Ten a year: the inboard side wall of a small robot's upper arm, by which the whole arm hangs on its shoulder hub.

Measure from the shoulder's axis, arm hanging.
- Hub: 24 mm spigot, 2 mm long; four M3 threads on a 33 mm circle, the first 5 degrees below straight back; a 4 mm pin 15.7 ahead and 13.2 below, standing 2 mm out.
- Hood on top: inside radius 38, its axis 4 ahead and, at this wall, 3.7 below. It falls 7 degrees outward.
- Back panel: 2 mm thick, outer face 34 behind, with 16 mm tabs centred 30 and 66 below.
- Front cover: laps the inside face up to 37 ahead, from 28 below downward.
- Elbow unit: pushed up from below. Screw points 24 ahead, 67 and 79 below. Its 20 mm horn, 24 ahead and 125 below, passes through this wall.

The shoulder servo stalls at 2.9 N m.

All the neighbours meet a flat wall, so this is one laser-cut sheet of 3 mm ABS, which can be cemented to hood and cover.

At stall each hub screw carries 2.9 / (4 x 0.0165) = 44 N. On 3 x 3 mm of sheet that is 5 MPa, low for ABS. A 24.2 mm hole centres the wall on the spigot, and a 4.2 mm hole over the pin lets the arm go on at one angle only. This hole has less play than the screws' 3.4 mm holes, so if the screws' grip slips, the pin bears first: 2.9 / 0.0205 = 141 N on 4 x 2 mm of sheet, or 18 MPa. ABS yields at about 40 MPa, so that holds too.

The top is a half circle of 38 mm radius, so the hood lies on its edge. The hood slopes and the edge is cut square, which leaves 0.2 to 0.6 mm at the crown for thickened cement to fill. The front edge is 42 mm ahead, which gives the cover 5 mm of lap. Two notches in the rear edge, 2 mm deep and 16.2 mm long, take the back's tabs flush.

The elbow unit arrives with its horn on, so the slot for it is open at the bottom. It is 22 mm wide, 1 mm clear on each side, and ends 4 mm above the horn. The lower rear corner is cut off at a slant.

The part in CadQuery (millimetres):

```python
"""Upper inner cheek."""

import math
import cadquery as cq

PANEL = 2
CHEEK = 3
CLEAR = 3.4
TAB, TAB_PLAY = 16, 0.2  # flush tabs in notches locate the cemented sheets
HORN_D = 20
HUB_BOLTS = 33
SPIGOT_D = 24
SHOULDER_RANGE, LIMIT_OVER = (-20, 100), 5  # the shoulder's swing in degrees forward of plumb, and how far beyond it the hub's pin meets its stops
LIMIT_PIN = 4
LIMIT_R = 20.5
UPPER_W, UPPER_FRONT, UPPER_REAR, UPPER_END, UPPER_L, ELBOW_Y = 48, -42, 34, -155, 125, -24
HOOD_IN = -52
HOOD_DROOP = 7
CRADLE_POSTS = (46, 58)
UPPER_TABS_Z = (-30, -66)
sin, cos, tan = (lambda a, f=f: f(math.radians(a)) for f in (math.sin, math.cos, math.tan))
SHOULDER_LIMITS = (SHOULDER_RANGE[0] - LIMIT_OVER, SHOULDER_RANGE[1] + LIMIT_OVER)
HUB_TURN = 90 - sum(SHOULDER_LIMITS) / 2  # the hub's pin leads the arm by this, and points straight ahead at mid-swing
UPPER_MID, UPPER_R = (UPPER_FRONT + UPPER_REAR) / 2, (UPPER_REAR - UPPER_FRONT) / 2


def ring(d, count, start=0):
    """Points spaced evenly on a circle of diameter d."""
    return [(d / 2 * cos(start + 360 * k / count), d / 2 * sin(start + 360 * k / count)) for k in range(count)]


CHEEK_HOLES = ring(HUB_BOLTS, 4, 45 - HUB_TURN)


def under_hood(x):
    """The height of the hood's axis, x outward of the arm's middle."""
    return round((HOOD_IN - x) * tan(HOOD_DROOP) + 0.1, 2)


def upper_cheek(top):
    return (
        cq.Workplane("YZ")
        .moveTo(UPPER_FRONT, top)
        .lineTo(UPPER_FRONT, UPPER_END)
        .lineTo(ELBOW_Y + 18, UPPER_END)
        .lineTo(UPPER_REAR, 3 - UPPER_L)
        .lineTo(UPPER_REAR, top)
        .threePointArc((UPPER_MID, top + UPPER_R), (UPPER_FRONT, top))
        .close()
        .extrude(CHEEK / 2, both=True)
        .pushPoints([(ELBOW_Y, z - UPPER_L) for z in CRADLE_POSTS])
        .circle(CLEAR / 2)
        .extrude(CHEEK, both=True, combine="cut")
        .pushPoints([(UPPER_REAR, z) for z in UPPER_TABS_Z])
        .rect(2 * PANEL, TAB + TAB_PLAY)
        .extrude(CHEEK, both=True, combine="cut")
    )


cheek = (
    upper_cheek(under_hood(CHEEK - UPPER_W / 2))
    .pushPoints([(0, 0)])
    .circle(SPIGOT_D / 2 + 0.1)
    .extrude(CHEEK, both=True, combine="cut")
    .pushPoints(CHEEK_HOLES)
    .circle(CLEAR / 2)
    .extrude(CHEEK, both=True, combine="cut")
    .pushPoints([(-LIMIT_R * sin(HUB_TURN), -LIMIT_R * cos(HUB_TURN))])
    .circle(LIMIT_PIN / 2 + 0.1)  # the stop pin clocks the arm on its hub
    .extrude(CHEEK, both=True, combine="cut")
    .pushPoints([(ELBOW_Y, UPPER_END)])
    .slot2D(2 * (3 - UPPER_END - UPPER_L) + HORN_D + 2, HORN_D + 2, 90)  # the elbow's horn slides in here
    .extrude(CHEEK, both=True, combine="cut")
)

result = cheek
```
